- Joins a stepper motor's shaft to the soft pad that turns an egg; 400 a year.
- Datum: the coupler's back, with the axis along the shaft.
- The shaft is 5 mm across, with a flat at 4.5 mm. It reaches 8.6 mm past the back, and the flat covers all of that.
- A foam ring with a 13 mm hole is glued to the front. It needs at least 4 mm of glued width all round.
- The egg's end nests in that hole, so nothing may stand out of the front.
- The motor gives 0.14 N m at most, and the egg is pressed on with up to 9.2 N.
- Fingers and pens come close to the rim while it turns.
- It must come off with a hex driver when the motor is changed.

This is a round part that must run true, so it is turned from 6061 bar, with its bore reamed on the same axis.

The pad's hole plus 4 mm of glue on each side needs 21 mm; the hub is 22.2 mm across. Its length of 10 mm covers the 8.6 mm of shaft and leaves the shaft's end 1.4 mm below the front, clear of the egg.

One M4 set screw, 4 mm from the back, bears on the flat. The flat is 3 mm wide and the screw's flat point 2.5 mm, so at 0.14 N m the flat pushes on the point's edge with 140 / 1.25 = 112 N, which an M4 screw carries easily. A 6 mm screw ends 3 mm below the rim, so nothing catches a finger.

The bore's mouth and the outer edges have 0.3 mm chamfers.

The model, in FreeCAD:

```python
"""Egg coupler."""

import FreeCAD as App
import Part
from FreeCAD import Vector

M4 = (4, 0.7)
LEAD_IN = 0.3  # mouths of close bores
SHAFT_D = 5
EGG_HUB_D = 22.2
EGG_HUB_L = 10
EGG_SET_Z = 4
outside = EGG_HUB_D
length = EGG_HUB_L
bore = SHAFT_D
screw = M4
screw_z = EGG_SET_Z

hub = Part.makeCylinder(outside / 2, length)
hub = hub.makeChamfer(LEAD_IN, [e for e in hub.Edges if isinstance(e.Curve, Part.Circle)])
hub = hub.cut(Part.makeCylinder(bore / 2, length))
hub = hub.cut(Part.makeCone(bore / 2 + LEAD_IN, bore / 2, LEAD_IN))
hub = hub.cut(Part.makeCylinder(screw[0] / 2, outside, Vector(0, 0, screw_z), Vector(0, 1, 0)))

result = hub
Part.show(result)
```
